The motor electronics of a sprayer sit in a steel box, 270 mm long, 430 wide and 130 high outside, and this piece is the top and the two long skirts of its cover; separate plates close the two 270 mm ends. The cover rests on a foam seal that holds it 4 mm above the box's rim, is secured through those end plates 10 mm below the rim, and must be lifted out between two deck tubes that leave a gap of 290 mm in the box's length direction. It has to shed mud and spray, stand 0.02 bar from within as the box warms, and be made 300 times a year.

Water should run past the joint, not stand on it, so the cover hangs over the rim. I fold 1.5 mm DC01 sheet into a shallow channel, 274 mm long, 434 wide and 26 high outside. That leaves 0.5 mm of play to the box on each side and passes the 290 mm gap with 16 mm to spare.

With the seal squeezed, the skirts reach 20.5 mm down the box's walls. This covers the rim well and gives the end plates enough height for their screws.

The inner pressure of 0.02 bar puts about 34 MPa into the flat top and bows it by roughly 1.4 mm in the middle, so it needs no ribs. Two bends of 2 mm inside radius are all the forming. The ends are open for the plates, which are welded in all round before powder coating.

CAD program (CadQuery, mm):

```python
"""Box lid, drawn upside down: the outer face of its top lies on z = 0, and the skirts point up."""

import cadquery as cq

SKIN, SKIN_R = 1.5, 2  # sheet of box and cover, and its inside bend radius
BOX = (270, 430, 130)
BOX_LID_H = 26
BOX_LID_PLAY = 0.5


def trough(length, width, height):
    """A floor with its front and rear wall; two ends are welded in all round."""
    inside = (
        cq.Workplane("XY", origin=(0, 0, SKIN))
        .box(length - 2 * SKIN, width, height - SKIN, centered=(True, True, False))
        .edges("|Y and <Z")
        .fillet(SKIN_R)
    )
    return (
        cq.Workplane("XY")
        .box(length, width, height, centered=(True, True, False))
        .edges("|Y and <Z")
        .fillet(SKIN_R + SKIN)
        .cut(inside)
    )


BOX_LID = [side + 2 * (SKIN + BOX_LID_PLAY) for side in BOX[:2]]

result = trough(*BOX_LID, BOX_LID_H)
```
